Something has to keep a pinion against the shoulder of its motor shaft. The pinion has a 22 mm bore with a 0.5 mm chamfer, and its end face is flat out to 39 mm, but for a 6 mm keyway that opens through it and reaches 13.8 mm from the axis. The shaft ends 3 mm inside that face and has an M8 thread in its centre; the screw's head is 13 mm across and 8 mm high, and pulls with 10 kN. A standing reducer face lies 11 mm beyond the pinion's end, and nothing that turns may touch it. The pinion has straight teeth, so there is no steady push along the shaft. It runs at up to 4,000 rpm in both directions, in grease. One per robot, 1,000 robots a year.

Height is the tight point: the screw's head takes 8 of the 11 mm. I give the rim 2 mm, which leaves 1 mm to the reducer.

A flat washer that thin would dish into the bore. So the cap is stepped: a 21.8 mm spigot goes 2.5 mm into the pinion and makes the middle 4.5 mm thick under the screw. It also centres the cap, and it stays 0.5 mm short of the shaft, so the screw clamps the pinion and not the shaft's end.

The rim is 28 mm across and bears on a ring outside the bore's chamfer; it just covers the keyway, which takes 6 mm out of that ring's 80. At the step, 10 kN on a 1.85 mm lever bends it with roughly 440 MPa. The middle works harder: from the head's ring to the rim's the lever is 7.25 mm, and 10 kN x 7.25 mm / 2π = 11.5 N m bends the 6.4 x 4.5 mm section beside the hole with roughly 530 MPa. Mild steel would yield; 42CrMo4, quenched and tempered to a yield point of 750 MPa, holds, though the hole's edge may settle a little at the first tightening. The hole is 9 mm, for M8.

It is turned, drilled and parted off from quenched and tempered bar, then tumbled and blackened.

The model, in CadQuery:

```python
"""Elbow pinion cap."""

import cadquery as cq

CLEARANCE = {3: 3.4, 4: 4.5, 5: 5.5, 6: 6.6, 8: 9, 10: 11, 12: 13.5, 16: 17.5, 20: 24}

# AC servo motor 2.5 kW
shaft = 22
end_screw = 8

start = -2.5
d, rim = 28, 2

result = (
    cq.Workplane("XY")
    .circle(d / 2)
    .extrude(rim)
    .union(cq.Workplane("XY").circle((shaft - 0.2) / 2).extrude(start))
    .cut(cq.Workplane("XY", origin=(0, 0, start)).circle(CLEARANCE[end_screw] / 2).extrude(rim - start))
)
```
